- Holds one motor and one rotor shaft of a toy quadcopter at their gear distance.
- Datum: the rotor's axis, x outward, heights from the floor.
- Body: clamps it between faces at z 45.5 and 46.5, with 1.4 mm screws at (-14, ±6.1) and (13.8, 0).
- A 6 mm collar surrounds the axis from z 54.1 to 56.5; the propeller's hub starts at z 63.6.
- Motor: 7 x 20 mm, at (-9.9, 0), shaft down, lower face at z 41.5. Its pinion, 3.5 mm across, meets the gear 3.1 mm before the motor is home.
- Shaft: 1.97 mm, in two bushes 4 mm across and 2.5 mm long.
- Gear: 17.5 mm across, hub top at z 41.1.
- Loads: 0.37 N lift, 8 N mm torque, up to 92 turns a second; damp air, 35 °C.
- 1,200,000 a year.

The gear distance matters most, so both axes sit in one moulding. PA6 is tough enough to grip pressed parts without cracking, though it swells in damp air.

The tube runs from z 41.4 to 62.7 with a bush at each end, as far apart as the room allows, to keep the shaft upright. The 4 mm bushes are pressed into 3.94 mm seats. A 1 mm thick ring with three ears carries the load to the screws.

A bare tube on that ring would sway, so two 0.8 mm webs tie it to the motor's socket, and two sloping ribs stay it on the outer side. I estimate the first resonance at 107 Hz when damp and warm, against 92 Hz for the rotor. That is close and must be tested.

The socket grips the motor only over its lowest 2.8 mm, at 6.9 mm bore. Above, it is 7.04 mm, so the can slides freely while the teeth find each other.

The part in build123d (millimetres):

```python
"""Motor carrier. Holds shaft and motor. The origin lies on the rotor's axis."""

import math
from build123d import *

ROTOR_U = 115
GEAR_CENTRES = 9.9
MOTOR_U = ROTOR_U - GEAR_CENTRES
DRAFT = 0.6
CLEAR_D = 1.6
TIP_SCREW = (128.8, 0)
POD_SCREWS = [(101, 6.1), (101, -6.1), TIP_SCREW]
POD_SEAT_Z = 44.5
FLOOR = 1  # under a screw's head
GEAR_Z = 37.3
GEAR_HUB_H = 3.8
MOTOR_D = 7
MOTOR_Z = 41.5
END_PLAY = 0.3
TUBE_Z, TUBE_TOP_Z, TUBE_D, TUBE_BORE = GEAR_Z + GEAR_HUB_H + END_PLAY, 62.7, 6, 3.1
BUSH_D = 4
BUSH_L = 2.5
BUSH_PRESS = 0.06
FRAME_Z, FRAME_T, FRAME_R, FRAME_W, EAR_D = POD_SEAT_Z + FLOOR, 1, 11, 1.4, 3
SOCKET_D, SOCKET_H, SOCKET_LEDGE, SOCKET_HOLE, MOTOR_SEAT, MOTOR_PRESS, MOTOR_PLAY = 8.8, 9, 0.8, 5.6, 2.8, 0.1, 0.04
WEB_T, WEB_V = 0.8, 1.7  # two webs tie the tube to the motor's socket
STAY_ANGLE, STAY_Z, STAY_SLOPE = 35, 49.1, 72  # two ribs stay the tube on the ring
ABOVE = (Align.CENTER, Align.CENTER, Align.MIN)


def tan(degrees):
    return math.tan(math.radians(degrees))


def posts(places, d, end, root, draft=DRAFT, mode=Mode.ADD):
    """Round posts or holes, d across at the height end, that widen toward the height root."""
    radii = (d / 2, d / 2 + abs(root - end) * tan(draft))
    with Locations(*[(x, y, min(end, root)) for x, y in places]):
        if draft:
            Cone(*(radii if end < root else radii[::-1]), abs(root - end), align=ABOVE, mode=mode)
        else:
            Cylinder(d / 2, abs(root - end), align=ABOVE, mode=mode)


def rise(outline, root, end, draft=DRAFT, mode=Mode.ADD):
    """The outline, drawn at the height root, extruded to the height end and narrowing on the way."""
    faces = [face if (face.normal_at().Z > 0) == (end > root) else -face for face in (Pos(0, 0, root) * outline).faces()]
    extrude(faces, amount=abs(end - root), taper=draft, mode=mode)


def boxes(*spans):
    """A sketch of rectangles, each given as x0, x1, y0, y1."""
    with BuildSketch() as sketch:
        for x0, x1, y0, y1 in spans:
            with Locations(((x0 + x1) / 2, (y0 + y1) / 2)):
                Rectangle(abs(x1 - x0), abs(y1 - y0))
    return sketch.sketch


def carrier_ears(grown):
    """The three ears of a motor carrier and their links, from the rotor's axis."""
    with BuildSketch() as ears:
        for (u, v), root in zip(POD_SCREWS, (MOTOR_U, MOTOR_U, ROTOR_U)):
            ear = Vector(u - ROTOR_U, v)
            with Locations(ear):
                Circle(EAR_D / 2 + grown)
            SlotCenterPoint(ear + (Vector(root - ROTOR_U, 0) - ear).normalized() * EAR_D / 2, ear, FRAME_W + 0.4 + 2 * grown)
    return ears.sketch


motor, top = (-GEAR_CENTRES, 0), FRAME_Z + FRAME_T
ears = [(u - ROTOR_U, v) for u, v in POD_SCREWS]
with BuildPart() as carrier:
    with BuildSketch(mode=Mode.PRIVATE) as frame:
        Circle(FRAME_R)
        Circle(FRAME_R - FRAME_W, mode=Mode.SUBTRACT)
        with PolarLocations(FRAME_R / 2, 2, 90):
            Rectangle(FRAME_R - 1, FRAME_W)
        add(carrier_ears(0))
    rise(frame.sketch, FRAME_Z, top, 0)
    for place, d, ends in (((0, 0), TUBE_D, (TUBE_Z, TUBE_TOP_Z)), (motor, SOCKET_D, (MOTOR_Z - SOCKET_LEDGE, MOTOR_Z + SOCKET_H))):
        for end in ends:
            posts([place], d - 2 * abs(end - FRAME_Z) * tan(0.75), end, FRAME_Z, 0.75)
    webs = boxes(*[(-GEAR_CENTRES, 0, v - WEB_T / 2, v + WEB_T / 2) for v in (WEB_V, -WEB_V)])
    rise(webs, FRAME_Z, MOTOR_Z + SOCKET_H - 0.5)
    rise(webs, FRAME_Z, TUBE_Z + 0.3)
    with BuildPart():  # the stays meet the ring beside the outer ear, so that it can still give there as the nylon swells
        with BuildSketch(mode=Mode.PRIVATE) as stays:
            with PolarLocations(FRAME_R / 2 + 0.8, 2, -STAY_ANGLE, 2 * STAY_ANGLE, endpoint=True):
                Rectangle(FRAME_R - 2, WEB_T)
        rise(stays.sketch, FRAME_Z, STAY_Z + 1)
        posts([(0, 0)], TUBE_BORE + 2, STAY_Z, FRAME_Z, STAY_SLOPE, Mode.INTERSECT)

    posts([motor], MOTOR_D - MOTOR_PRESS, MOTOR_Z, MOTOR_Z + MOTOR_SEAT, 0, Mode.SUBTRACT)
    step = MOTOR_Z + MOTOR_SEAT + 0.3  # above the seat the can slides freely, so that the teeth are in mesh before it is gripped
    posts([motor], MOTOR_D - MOTOR_PRESS, MOTOR_Z + MOTOR_SEAT, step, math.degrees(math.atan((MOTOR_PRESS + MOTOR_PLAY) / 0.6)), Mode.SUBTRACT)
    posts([motor], MOTOR_D + MOTOR_PLAY, step, MOTOR_Z + SOCKET_H, mode=Mode.SUBTRACT)
    posts([motor], SOCKET_HOLE, MOTOR_Z, GEAR_Z, 0, Mode.SUBTRACT)
    posts([(0, 0)], TUBE_BORE, FRAME_Z, TUBE_TOP_Z, mode=Mode.SUBTRACT)
    posts([(0, 0)], TUBE_BORE, FRAME_Z, TUBE_Z, mode=Mode.SUBTRACT)
    for z in (TUBE_Z, TUBE_TOP_Z - BUSH_L):
        posts([(0, 0)], BUSH_D - BUSH_PRESS, z, z + BUSH_L, 0, Mode.SUBTRACT)
    for z in (TUBE_Z, TUBE_TOP_Z, MOTOR_Z + SOCKET_H):  # lead-ins for bushes and motor
        chamfer(carrier.edges().filter_by(GeomType.CIRCLE).filter_by_position(Axis.Z, z - 0.01, z + 0.01).sort_by(SortBy.RADIUS)[0], 0.3)
    chamfer(carrier.edges().group_by(Axis.Z)[-1].sort_by(SortBy.RADIUS)[-1], 0.25)  # and for the upper shell
    posts(ears, CLEAR_D, top, FRAME_Z, 0, Mode.SUBTRACT)

result = carrier.part
```
